A robot finger's middle segment needs a side wall that also anchors the rope which bends the knuckle. Origin on the middle joint's axis; X toward the tip, Y toward the palm, Z along the axis, away from the rope.

- 1.5 mm shafts at (0, 0) and (30, −2) are held fast in it.
- The joint's housing turns beside it, up to Z −7, as the joint bends by 112°: a round front, 9.7 mm in radius, and a long body behind, which reaches 8 mm toward the palm; the next finger starts at Z −11.
- The rope's idler turns on that housing, 14 mm behind the joint's axis: 12.4 mm across, from Z −9.5 to −7.15.
- The fingertip turns on the front shaft, from −40° to 90°, its hub up to Z −7. Its sides reach Z −8, with a recess for this wall: 7.3 mm in radius about a point 1 mm ahead of the shaft, and open toward the palm.
- Rope, 0.54 mm: two strands at Z −7.75 and −8.6, wound at radius 7; 90 N.
- Rope ends: eyes on eccentrics with 5.6 mm flanges and M1.6 screws, at (13, −3.4) and (17.8, 0.2). The bare ends are threaded in at assembly.
- Internal gear at Z −4.9, with 3.1 mm holes and M1.6 screws at (10.8, −5.4) and (15, 3.5).
- Tip motor, 6 mm, at (18.1, −5.9), its rear at Z −6.2.
- Potentiometer pegs, 1 mm, at (24.6, 2.2) and (24.6, −6.2).

20 a year.

The rope puts 90 N × 7 mm = 0.63 Nm into this wall, and there are only 4 mm between the turning housing and the next finger. A separate drum would not leave room for a wall. So the drum is a channel cut into the inner face, 1.7 mm wide and deep enough for both strands, and the plate's remaining 0.65 mm is its flange.

The plate is 2.4 mm thick, in 7075-T6, and milled from two sides. That leaves 1.4 mm to the next finger. The channel opens through gates into two pockets, as deep as the plate is thick, where the eyes lie on their eccentrics. A slot in the flange lets one bare rope end be drawn out and laid round its corner.

In front of the joint a block reaches in to the internal gear. Two 3.07 mm spigots, 2 mm long, locate it, so the screws only clamp. The same block has the tip motor's 6.1 mm seat. Both shafts are pressed into 1.48 mm holes.

CAD program (CadQuery, mm):

```python
"""Rope plate. The rope's drum is a channel in its inner face, so that the plate itself is the drum's flange; the ends come out into the tensioners' pockets."""

from math import acos, asin, atan2, cos, degrees, dist, radians, sin
import cadquery as cq

TIP_AXIS = (30, -2)
SHAFT_PRESS = 1.48
TIP_MOTOR_D, TIP_MOTOR_Z = 6, (-6.2, 5.8)
BACKLASH = 0.02
PINION = (0.3, 6, 0.45, 25, 2.54, BACKLASH)
TIP_WHEEL, TIP_GEAR = (0.3, 22, -0.45, 25, 6.98, BACKLASH), (0.3, 45, -0.45, 25, 13.88, BACKLASH)
SIDE = 9
SECTION_Z = (-7, 9)
CHEEK_R = 9.7
RING_Z = (-4.9, 1.4)
THUMB_PLATE_Z = (-SIDE, -7.2)
ROPE_PLATE_Z = (-9.6, THUMB_PLATE_Z[1])  # room for two levels of rope and a flange
PLATE_R, PLATE_NOSE, PLATE_PALM = 7.5, (29, -1, 7), 6
NOSE_STEP, NOSE = 0.35, [(24.5, 7), (32.2, -1.8, 1.8), (24.5, -9), (40, -9), (40, 7)]
TIE_SCREWS = [(10.8, -5.4), (15, 3.5)]
TIE_R = 2.4
SPIGOT_D = 3.07
SPIGOT_LENGTH = 2
COUNTER_ANGLE, LAY_ANGLE, TIP_MOTOR_ANGLE, TIP_MOTOR_WALL = 170, 194, 266, 3.8  # each shaft as seen from the one before
THRUST_D, THRUST_GAP = 2.5, 0.06  # low bosses round the two shafts, which keep housing and fingertip off the wall
POT_PEG = 1
POT_PEGS = [(-5.4, 4.2), (-5.4, -4.2)]  # from the tip's axis
ROPE_D = 0.54
CHANNEL = 1.7
CHANNEL_FLOOR = -8.95
PLATE_PULLEY_R = 7
ROPE_GUIDE, GUIDE_GATE, PALM_STRAND_GATE = (9.7, 2.2, 1.5), (-6, 13), (0, 12, -12, -3.7)  # the nose that turns the back strand, and the ways out of the drum's channel; the strands are named for their sides at the idler, and cross before the drum
TENSIONERS = {1: ((13, -3.4), 195, (8.2, -5.1, 1.3)), -1: ((17.8, 0.2), 178, (9.9, -0.2, 0.9))}
TENSIONER_POCKET_R = 2.9
THREADING_SLOT = [(7.6, 0.4, 0.8), (9.9, -0.4, 0.8)]  # through the flange: the back strand's bare end is drawn out here, and laid round the nose


def polar(r, angle, about=(0, 0)):
    return about[0] + r * cos(radians(angle)), about[1] + r * sin(radians(angle))


def pitch_r(gear):
    return gear[0] * gear[1] / 2


def centres(a, b):
    return pitch_r(a) + pitch_r(b)


COUNTER_AT = polar(centres(PINION, TIP_GEAR), COUNTER_ANGLE, TIP_AXIS)
LAY_AT = polar(centres(PINION, TIP_WHEEL), LAY_ANGLE, COUNTER_AT)
TIP_MOTOR_AT = polar(centres(PINION, TIP_WHEEL), TIP_MOTOR_ANGLE, LAY_AT)
DRUM_R = PLATE_PULLEY_R - ROPE_D / 2
MAIN_SHAFTS = [(0, 0), TIP_AXIS]


def level(z):
    return cq.Workplane("XY", origin=(0, 0, z))


def hull(start, end, *circles):
    """The band round circles (x, y, r), given anticlockwise, from one level to another."""
    def side(a, b):
        return degrees(atan2(b[1] - a[1], b[0] - a[0]) - acos((a[2] - b[2]) / dist(a[:2], b[:2])))

    band = level(start)
    for k, c in enumerate(circles):
        first = side(circles[k - 1], c)
        sweep = (side(c, circles[(k + 1) % len(circles)]) - first) % 360
        a, middle, b = [polar(c[2], first + sweep * f, c) for f in (0, 0.5, 1)]
        band = band.lineTo(*a) if k else band.moveTo(*a)
        band = band.threePointArc(middle, b)
    return band.close().extrude(end - start)


def rods(places, d, start, end):
    """Cylinders from one level to another."""
    return level(start).pushPoints(places).circle(d / 2).extrude(end - start)


outer, inner = ROPE_PLATE_Z
back, palm = [(*p, TIE_R) for p in TIE_SCREWS]
motor = (*TIP_MOTOR_AT, TIP_MOTOR_WALL)
front = (*TENSIONERS[-1][0], TENSIONER_POCKET_R + 0.7)

# The second segment's far wall
x, y, r = PLATE_NOSE
waist = degrees(asin(PLATE_PALM / PLATE_R))
plate = (
    level(outer)
    .moveTo(*polar(PLATE_R, waist + 12))
    .threePointArc((-PLATE_R, 0), (0, -PLATE_R))
    .lineTo(x, y - r)
    .threePointArc((x + r, y), (x, y + r))
    .lineTo(PLATE_R - 1, PLATE_PALM)
    .close()
    .extrude(inner - outer)
)

# The block that carries the internal gear and seats the tip motor
block = hull(inner, RING_Z[0], back, motor, front, palm).cut(
    rods([(0, 0)], 2 * (CHEEK_R + 0.3), inner, RING_Z[0])
)
plate = plate.union(block).union(hull(outer, inner, back, motor))

nose = (
    level(outer)
    .polyline([p[:2] for p in NOSE])
    .close()
    .extrude(NOSE_STEP)
    .edges(cq.selectors.NearestToPointSelector((*NOSE[1][:2], outer + NOSE_STEP / 2)))
    .fillet(NOSE[1][2])
)
plate = plate.cut(nose)

spigots = (
    rods(TIE_SCREWS, SPIGOT_D, RING_Z[0], RING_Z[0] + SPIGOT_LENGTH)
    .faces(">Z")
    .edges()
    .chamfer(0.3)
)
plate = plate.union(spigots).union(rods(MAIN_SHAFTS, THRUST_D, inner, SECTION_Z[0] - THRUST_GAP))

plate = (
    plate
    .cut(rods([TIP_MOTOR_AT], TIP_MOTOR_D + 0.1, TIP_MOTOR_Z[0], RING_Z[0]))
    .cut(hull(inner, RING_Z[0], (TIP_MOTOR_AT[0], -12, 1.1), (*TIP_MOTOR_AT, 1.1)))  # way out for the motor's leads
    .cut(rods(MAIN_SHAFTS, SHAFT_PRESS, outer, 0))
    .cut(rods(TIE_SCREWS, 1.6, outer, 0))
    .cut(rods([(TIP_AXIS[0] + px, TIP_AXIS[1] + py) for px, py in POT_PEGS], POT_PEG, outer, inner))
)

# The drum's channel, with the ways out of it
depth = inner - CHANNEL_FLOOR
gate = (
    level(CHANNEL_FLOOR)
    .polyline([(0, 0), *[polar(2 * CHEEK_R, a) for a in GUIDE_GATE]])
    .close()
    .extrude(depth)
    .cut(rods([ROPE_GUIDE[:2]], 2 * ROPE_GUIDE[2], CHANNEL_FLOOR, inner))
)
u0, u1, v0, v1 = PALM_STRAND_GATE
palm_gate = level(CHANNEL_FLOOR).center((u0 + u1) / 2, (v0 + v1) / 2).rect(u1 - u0, v1 - v0).extrude(depth)
channel = (
    rods([(0, 0)], 2 * (DRUM_R + CHANNEL), CHANNEL_FLOOR, inner)
    .union(gate)
    .union(palm_gate)
    .intersect(rods([(0, 0)], 2 * (CHEEK_R + 0.3), CHANNEL_FLOOR, inner))
    .cut(rods([(0, 0)], 2 * DRUM_R, CHANNEL_FLOOR, inner))
)
plate = plate.cut(channel).cut(hull(outer, inner, *THREADING_SLOT))

for at, _, end in TENSIONERS.values():
    plate = plate.cut(hull(outer, inner, end, (*at, TENSIONER_POCKET_R)))
    plate = plate.cut(rods([at], 1.6, inner, RING_Z[0]))

result = plate
```
